- Last spur wheel in a robot gripper's drive; it turns the worm shaft at a third of the layshaft's speed.
- Mating pinion: 14 teeth, module 0.5, 20° pressure angle, profile shift +0.3, 5 mm wide, 14 mm from the worm axis.
- Worm shaft: 6.02 mm seat with a 2 × 2 mm key that stands 0.8 mm above the nominal 6 mm surface. A shoulder ends the seat.
- Room along the shaft: 4.9 mm, between that shoulder and another gear that turns below.
- Torque: 2.16 N m at each full grip, in both directions.
- Greased for life; 800 a year.

Three times 14 teeth gives 42. At module 0.5 the centre distance is then 0.5 × (14 + 42) / 2 = 14 mm, as asked. The pinion's +0.3 shift is matched by −0.3 here, which keeps that distance and makes the wheel 21.7 mm across its tips.

The tooth force is 2.16 / 0.0105 = 206 N. Over a 4.5 mm width the root sees about 206 / (4.5 × 0.5 × 0.4) = 230 MPa, reversing. That calls for a hardened steel, so the wheel is 42CrMo4: a turned blank, keywayed, hobbed and hardened, with its bore ground last.

The 4.5 mm width leaves 0.4 mm above the gear below. The 6 mm bore presses on its 6.02 mm seat and keeps the wheel in place, while the key secures the torque. The keyway reaches 3.9 mm from the axis, 0.1 mm past the key's top, so the key can't push the wheel off centre.

The model, in build123d:

```python
"""Output wheel."""

import math
from build123d import *

def polar(length, angle):
    return Vector(length, 0).rotate(Axis.Z, angle)


LEAD_IN = 0.3
MODULE = 0.5
OUTPUT_TEETH = 42
SHIFT = 0.3
BACKLASH = 0.04
OUTPUT_W = 4.5
OUTPUT_BORE = 6
KEY_W = 2
KEYWAY_TO = 3.9
PRESSURE_ANGLE = 20
MAX = (Align.CENTER, Align.CENTER, Align.MAX)


def lead_in(d):
    """A chamfer in the mouth of the hole below each location."""
    Cone(d / 2, d / 2 + LEAD_IN, LEAD_IN, align=MAX, mode=Mode.SUBTRACT)


def gear(teeth, shift):
    """The outline of an involute spur gear."""
    pitch_r, alpha = MODULE * teeth / 2, math.radians(PRESSURE_ANGLE)
    base, tip, root = pitch_r * math.cos(alpha), pitch_r + MODULE * (1 + shift), pitch_r - MODULE * (1.25 - shift)
    thick = MODULE * (math.pi / 2 + 2 * shift * math.tan(alpha)) - BACKLASH

    def half(r):
        roll = math.acos(min(base / r, 1))
        return math.degrees(thick / 2 / pitch_r + math.tan(alpha) - alpha - math.tan(roll) + roll)

    low, edges = max(base, root), []
    for a in (360 * k / teeth for k in range(teeth)):
        rise, fall = ([polar(r, a + s * half(r)) for r in (low, (low + tip) / 2, tip)[::-s]] for s in (-1, 1))
        foot, heel, onward = polar(root, a - half(low)), polar(root, a + half(low)), polar(root, a + 360 / teeth - half(low))
        edges += [Edge.make_line(foot, rise[0])] if low > root else []
        edges += [Edge.make_three_point_arc(*rise), Edge.make_three_point_arc(rise[2], polar(tip, a), fall[0]), Edge.make_three_point_arc(*fall)]
        edges += [Edge.make_line(fall[2], heel)] if low > root else []
        edges.append(Edge.make_line(heel, onward))
    return Face(Wire(edges))


with BuildPart() as output:
    extrude(gear(OUTPUT_TEETH, -SHIFT), OUTPUT_W)
    with Locations(Plane.XY.offset(OUTPUT_W)):
        Hole(OUTPUT_BORE / 2)
        lead_in(OUTPUT_BORE)
    Box(KEYWAY_TO, KEY_W, OUTPUT_W, align=(Align.MIN, Align.CENTER, Align.MIN), mode=Mode.SUBTRACT)

result = output.part
```
